A wheel-carrying rocker hangs between two frame lugs, with a separate short pin at each side. Please design that pin. Measure depth inwards from the frame lug's outer face.

- Frame lug: 0 to 15 mm deep, 20 mm bore, rounded to a 22 mm radius. Its outer face has three M5 threads on a 30 mm circle.
- Shim and bush flange fill the gap behind it.
- PTFE-lined bush, 20 mm bore, from 17 to 28.5 mm deep, in the rocker.

The pin goes in from outside and must come out the same way for service. It carries 3.0 kN across its axis while the rocker swings ±3.5°, many times a day, without grease. 600 a year.

A thin lining wears quickly on a soft or rough pin, so the surface matters more than the strength. I turn the pin from C45, harden the shank by induction and grind it to 19.96 mm.

Strength is easily there. The load acts about 7.75 mm beyond the lug's face: 3,000 x 7.75 = 23 N m, or 30 MPa in bending. Shear adds 10 MPa.

The shank is 30 mm long and passes the bush's inner end by 1.5 mm, so the lining bears over its whole length. A 1 mm chamfer leads it in without cutting the lining.

A 40 x 5 mm head takes the three M5 screws, which hold the pin in and stop it turning in the lug. Under the head a groove, 2 mm wide and 19.2 mm in diameter, lets the grinding wheel run out, so the head seats flat.

The part in CadQuery (millimetres):

```python
"""Pivot pin. The frame lug's outer face is z = 0, and depth runs towards -z."""

import cadquery as cq

CLEAR = {3: 3.4, 4: 4.5, 5: 5.5, 6: 6.6, 8: 9}  # ISO 273 medium
LEAD = 0.5  # chamfer on the head's edges
PIN_D, PIN_L, PIN_HEAD, PIN_RELIEF, PIN_SCREWS = 20, 30, (40, 5), (19.2, 2), (30, 3, 90)
PIN_SHANK = PIN_D - 0.04

screw_circle, screw_count, screw_start = PIN_SCREWS

head = (
    cq.Workplane("XY")
    .circle(PIN_HEAD[0] / 2)
    .extrude(PIN_HEAD[1])
    .edges("%CIRCLE")
    .chamfer(LEAD)
    .faces(">Z")
    .workplane()
    .polarArray(screw_circle / 2, screw_start, 360, screw_count)
    .hole(CLEAR[5])
)

shank = cq.Workplane("XY").circle(PIN_SHANK / 2).extrude(-PIN_L).faces("<Z").chamfer(1)
relief = (
    cq.Workplane("XY")
    .circle((PIN_D + 1) / 2)
    .circle(PIN_RELIEF[0] / 2)
    .extrude(-PIN_RELIEF[1])
)
shank = shank.cut(relief)  # the grinding wheel runs out here

result = head.union(shank)
```
